A servo rotor needs metal at both ends that can be drilled away to balance it: up to 10 g mm in each end plane, at a top speed of 4,500 rpm. The ring sits on a ground steel shaft seat 20.04 mm across and lies against the end of the rotor, whose magnets occupy radii 15.7 to 18.7. It must not carry their flux from pole to pole, and should give the magnets an end stop. The surrounding bore is 39.2 across. The rotor reaches about 110 °C. We build 10,000 motors a year with two rings each, so 20,000.

Steel would short the magnets at their ends and aluminium gives little mass to drill away, so I take brass: dense, non-magnetic and easily drilled. A plain ring is stamped from 3 mm strip and its bore reamed to 20.0.

That leaves a press of 0.04 on the shaft. Brass grows more than steel, by about 20 × 8e-6 × 90 = 0.014 mm when hot, so most of the grip stays. A 0.5 chamfer on one side of the bore leads it onto the seat.

At 37 across it covers the magnets' ends almost to their rim and keeps 1.1 mm from the bore around it. A 4 mm hole, 2 deep at a radius of 15, takes out 0.21 g, or 3.2 g mm. Four side by side take out about 12, and 1 mm of brass remains under them. That holds for flat-bottomed holes: the point of a common 118° drill reaches 1.2 deeper and would come through into the rotor, and with its tip stopped at 2, four holes would take out only about 7 g mm. So the drill's tip must be stopped at 2.5, where each hole takes out 2.7 g mm: five side by side take out about 12, and 0.5 of brass remains under their tips.

CAD program (CadQuery, mm):

```python
"""Balance plate."""

import cadquery as cq

LEAD = 0.5
SEAT_D = 20
BALANCE_D, BALANCE_T = 37, 3

plate = (
    cq.Workplane("XY")
    .circle(BALANCE_D / 2)
    .circle(SEAT_D / 2)
    .extrude(BALANCE_T)
    .faces("<Z")
    .edges(cq.selectors.RadiusNthSelector(0))
    .chamfer(LEAD)
)

result = plate
```
